Each road wheel of a small tracked robot hangs on a steel arm that swings 32 degrees about a fixed pin. Design the bearing between arm and pin.

- Pin: hardened and ground, 4.94 mm in diameter, with a 7.2 mm long shoulder standing on a steel carrier plate. Its 6.5 mm head keeps the arm on.
- Arm: 3 mm thick, with a reamed 8.00 mm hole. Its near face runs 4 mm from the carrier.
- Upward loads at full lift, placed from the carrier's face: 21 N at the wheel, 22 mm outboard; 16 N from the arm's spring, 11.5 mm outboard; 19 N from its stop, 1 mm inboard.
- Motion: slow and intermittent, in dust; greased at assembly.
- The bearing must stay in the arm and hold it off the carrier.
- 12,000 are needed a year.

The overhung wheel tips the arm, so length matters more than diameter. A bush as long as the arm is thick, 3 mm, would see about 46 MPa at its ends. I let it run the full 7 mm from the carrier to the arm's far face. The loads then tip it with 430 N mm about its middle, and 6 x 430 / (5 x 7²) + 56 / (5 x 7) gives 12 MPa, which greased phosphor bronze bears at this slow swing.

The first 4 mm is a 10 mm collar. It spaces the arm from the carrier, runs on the carrier's face and stops the bush as it is pressed in. The remaining 3 mm is 8.03 mm across, a 0.03 mm press in the arm. The bore is reamed to 5 mm, 0.06 mm over the pin. The press then closes it by about 0.02 mm within the arm, so 0.04 mm of play is left there, enough for the arm to swing freely. The pin's shoulder leaves 0.2 mm endwise.

It is turned and reamed from bar in one setting, so that seat and bore run true. Each end has a 0.3 mm chamfer outside, one of which leads the seat into the arm.

The model, in FreeCAD:

```python
"""Arm bush. Pressed into an arm up to its collar, and greased; z = 0 runs on the carrier."""

import FreeCAD as App
import Part
from FreeCAD import Vector

ARM_T = 3
BUSH_D, BUSH_COLLAR, BUSH_SEAT, BUSH_PRESS = 10, 4, 8, 0.03
BUSH_LENGTH = BUSH_COLLAR + ARM_T
PIVOT_D = 5


def turned(profile):
    """Revolves (radius, z) corners about z."""
    points = [Vector(r, 0, z) for r, z in profile]
    face = Part.Face(Part.makePolygon(points + points[:1]))
    return face.revolve(Vector(0, 0, 0), Vector(0, 0, 1), 360)


BUSH_EDGE = 0.3

bore, seat, collar, edge = PIVOT_D / 2, (BUSH_SEAT + BUSH_PRESS) / 2, BUSH_D / 2, BUSH_EDGE
bush = turned([(bore, 0), (collar - edge, 0), (collar, edge), (collar, BUSH_COLLAR), (seat, BUSH_COLLAR), (seat, BUSH_LENGTH - edge), (seat - edge, BUSH_LENGTH), (bore, BUSH_LENGTH)])

result = bush
Part.show(result)
```
